A servo motor's encoder and plugs need a lid that a fitter can take off. It must keep out dust and splashes to IP64. Volume is 5,000 a year.

The lid closes the rear cap. Datum: the cap's rim, on the shaft axis, y up.
- The rim is 141 mm wide and runs from y = −70.5 to 71. Beyond 29.5 mm above and below the axis its sides step in to x = ±58. Round channels cut the corners to 70 mm from the axis.
- The cap's wall is 5 mm thick, with M3 threads 8 mm deep in bosses of 5 mm radius at (±36, ±63.5).
- Two plugs, near (0, 19) and (19, 8), stand 0.4 mm out past the rim.
- A 2 mm foam gasket goes between lid and rim. It should be squeezed by about a third, which takes 170 N in all.

There is 10 mm of room behind the rim.

A thin lid with a detailed outline and no precise fits suits die casting to size, in A380, with no machining.

It is 5 mm thick at the edge and hollowed to a 2.5 mm floor, which leaves 2.1 mm behind the plugs. A lip enters the cap by 1.5 mm with 0.9 mm of play. It places the lid by hand and also holds the gasket's inner edge.

The gasket lies in a groove 1.35 mm deep, so closing the lid squeezes the 2 mm foam by a third and no more. The groove passes inside the four screws. They therefore clamp metal on metal, and no screw hole breaks the seal.

Corner recesses, 2 mm deep, leave 3 mm of metal under each screw head. A socket head is 3 mm high, so it stands 1 mm proud, within the room given. The outer sides, the lip and the hollow have draft towards the die's opening. The groove's outer wall and the four screw holes would drag on the die if they were straight. Both therefore have 2° of draft, opening towards the joint face: the groove's wall leans out by 0.05 mm, and the holes widen from 3.4 to 3.6 mm.

The model, in build123d:

```python
"""Rear cover. Die-cast lid over the encoder; its lip holds the gasket. Origin: its joint face."""

from functools import cache
from math import acos, cos, radians, sin, tan
from build123d import *

SIDE = 142
FLAT = 83  # each side, between two corner channels
CHANNEL_LEAN, CHANNEL_R, EDGE_R = 10, 26, 1
CAP_LEN = 33
COVER_T = 5
TIE_X, TIE_Y = 64.5, 36  # the M5 screws that hold the shields
LEAD_IN = 0.5
DRAFT, CORE_DRAFT = 1.2, 2  # degrees: the cap's outside; this lid's outer sides, corner recesses, groove and screw holes
CLEAR = {3: 3.4, 5: 5.5}
ROOT_R = 1.5
CAP_TAPER = 0.5  # draft over the cap's length; its top stays level
POCKET_AT, POCKET_R, POCKET_EDGE_R = 10, 6, 1.5
COVER_SCREW_X, COVER_SCREW_Y, RECESS_R, RECESS_DEPTH, COVER_EDGE_R = 36, 63.5, 6, 2, 1
CAP_WALL, ROOM_R, BOSS_R = 5, 3, 5
COVER_WALL, COVER_LAND, PAD_R, COVER_LIP, LIP_H, LIP_PLAY, LIP_DRAFT = 2.5, 1.2, 2.5, 2, 1.5, 0.9, 5
GASKET_GROOVE = 1.35
DOWN = (0, 0, -1)
HANGING = (Align.CENTER, Align.CENTER, Align.MAX)
CORNERS = [(1, 1), (-1, 1), (-1, -1), (1, -1)]


def slope(length, angle):
    return length * tan(radians(angle))


COVER_SCREWS = [(i * COVER_SCREW_X, j * COVER_SCREW_Y) for i, j in CORNERS]


def bend(before, corner, after, r):
    """Where an arc of radius r that rounds the corner begins and ends, and the way it heads there."""
    come, go = (corner - before).normalized(), (after - corner).normalized()
    reach = r * tan(acos(come.dot(go)) / 2) if r else 0
    return (corner - come * reach, come), (corner + go * reach, go)


def stations(corners):
    """Points and headings along a line through corners (point, radius): its ends, and both ends of each bend."""
    points = [point for point, _ in corners]
    bends = [end for k in range(1, len(points) - 1) for end in bend(*points[k - 1:k + 2], corners[k][1])]
    return [(points[0], (points[1] - points[0]).normalized()), *bends, (points[-1], (points[-1] - points[-2]).normalized())]


def line_through(marks):
    """Straights and tangent arcs in turn, from station to station."""
    steps = [(k, a, way, b) for k, ((a, way), (b, _)) in enumerate(zip(marks, marks[1:])) if (b - a).length > 1e-6]
    return Wire([Edge.make_tangent_arc(a, way, b) if k % 2 else Edge.make_line(a, b) for k, a, way, b in steps])


def shape(corners, plane=Plane.XY):
    """A polygon through corners (x, y) or (x, y, radius)."""
    loop = [(Vector(c[0], c[1]), c[2] if len(c) > 2 else 0) for c in corners]
    marks = stations([loop[-1], *loop, loop[0]])[1:-1]
    face = Face(line_through([marks[-1], *marks]))
    return plane * (face if face.normal_at().Z > 0 else -face)


def channels(inset=0):
    """The four corner channels, which leave room for the mounting screws and their key."""
    lean, far = radians(CHANNEL_LEAN), SIDE / 2 + 5
    root = (FLAT / 2 + SIDE / 2 * tan(lean)) / (1 + tan(lean)) - inset / (cos(lean) + sin(lean))
    mouth = root - (far - root) * tan(lean)
    one = shape([(root, root, CHANNEL_R + inset), (far, mouth), (far, far), (mouth, far)])
    return [one.rotate(Axis.Z, 90 * k) for k in range(4)]


def outline(inset=0):
    """The body's section."""
    with BuildSketch() as sk:
        with Locations((0, inset / 2)):
            Rectangle(SIDE - 2 * inset, SIDE - inset)
        add(channels(inset), mode=Mode.SUBTRACT)
        fillet([v for v in sk.vertices() if max(abs(v.X), abs(v.Y)) > SIDE / 2 - 1], EDGE_R)
    return sk.face()


def corner_cuts(x, y, r, size=30):
    """Four cuts that reach in from the corners and end, with radius r, round the screws at (+-x, +-y)."""
    with BuildSketch() as sk:
        with GridLocations(2 * (x - r) + size, 2 * (y - r) + size, 2, 2):
            RectangleRounded(size, size, r)
    return sk.sketch


def grown(face, amount):
    return Face(face.outer_wire().offset_2d(amount))


@cache
def cap_rim():
    """The outline at which the rear cap meets its cover."""
    with BuildSketch() as sk:
        add(outline(CAP_TAPER))
        add(corner_cuts(TIE_X, TIE_Y, POCKET_R + slope(CAP_LEN - POCKET_AT, DRAFT)), mode=Mode.SUBTRACT)
        corners = sk.vertices(Select.LAST)
        fillet([v for v in corners if outline(CAP_TAPER).outer_wire().distance_to(v) < 0.01], POCKET_EDGE_R)
    return sk.face()


@cache
def cap_room():
    """The room inside that rim, between the bosses of the cover screws."""
    with BuildSketch() as sk:
        add(grown(cap_rim(), -CAP_WALL))
        add(corner_cuts(COVER_SCREW_X, COVER_SCREW_Y, BOSS_R), mode=Mode.SUBTRACT)
    return grown(grown(sk.face(), -ROOM_R), ROOM_R)


def pocket(faces, depth, way, draft):
    """Cutters for cast recesses: they widen from their floors, whose edges are rounded."""
    with BuildPart() as p:
        extrude(faces, depth, dir=(0, 0, way), taper=-draft)
        fillet(p.edges().group_by(Axis.Z)[0 if way > 0 else -1], ROOT_R)
    return p.part


def gasket_groove():
    """Its outer edge runs inside the screws, so that they clamp metal on metal and no hole passes the gasket."""
    with BuildSketch() as sk:
        add(grown(cap_rim(), -COVER_LAND))
        add(corner_cuts(COVER_SCREW_X, COVER_SCREW_Y, PAD_R), mode=Mode.SUBTRACT)
    return grown(grown(sk.face(), -1), 1)


lip = grown(cap_room(), -LIP_PLAY)
with BuildPart() as p:
    extrude(cap_rim(), COVER_T, dir=DOWN, taper=CORE_DRAFT)
    fillet(p.edges().group_by(Axis.Z)[0], COVER_EDGE_R - 0.3)
    extrude(Pos(0, 0, RECESS_DEPTH - COVER_T) * corner_cuts(COVER_SCREW_X, COVER_SCREW_Y, RECESS_R), COVER_T,
            dir=DOWN, taper=-CORE_DRAFT, mode=Mode.SUBTRACT)
    extrude(Pos(0, 0, -GASKET_GROOVE) * gasket_groove(), COVER_T, dir=(0, 0, 1), taper=-CORE_DRAFT, mode=Mode.SUBTRACT)
    extrude(Pos(0, 0, -GASKET_GROOVE) * lip, GASKET_GROOVE + LIP_H, dir=(0, 0, 1), taper=LIP_DRAFT)
    fillet(p.edges().filter_by_position(Axis.Z, -GASKET_GROOVE - 0.01, 0.01 - GASKET_GROOVE), 0.5)
    floor = grown(grown(lip, -COVER_LIP - LEAD_IN - ROOM_R), ROOM_R)
    add(pocket(Pos(0, 0, COVER_WALL - COVER_T) * floor, COVER_T, 1, LIP_DRAFT), mode=Mode.SUBTRACT)
    with Locations(COVER_SCREWS):
        Cone(CLEAR[3] / 2, CLEAR[3] / 2 + slope(COVER_T - RECESS_DEPTH, CORE_DRAFT), COVER_T - RECESS_DEPTH,
             align=HANGING, mode=Mode.SUBTRACT)  # widens towards the joint face

result = p.part
```
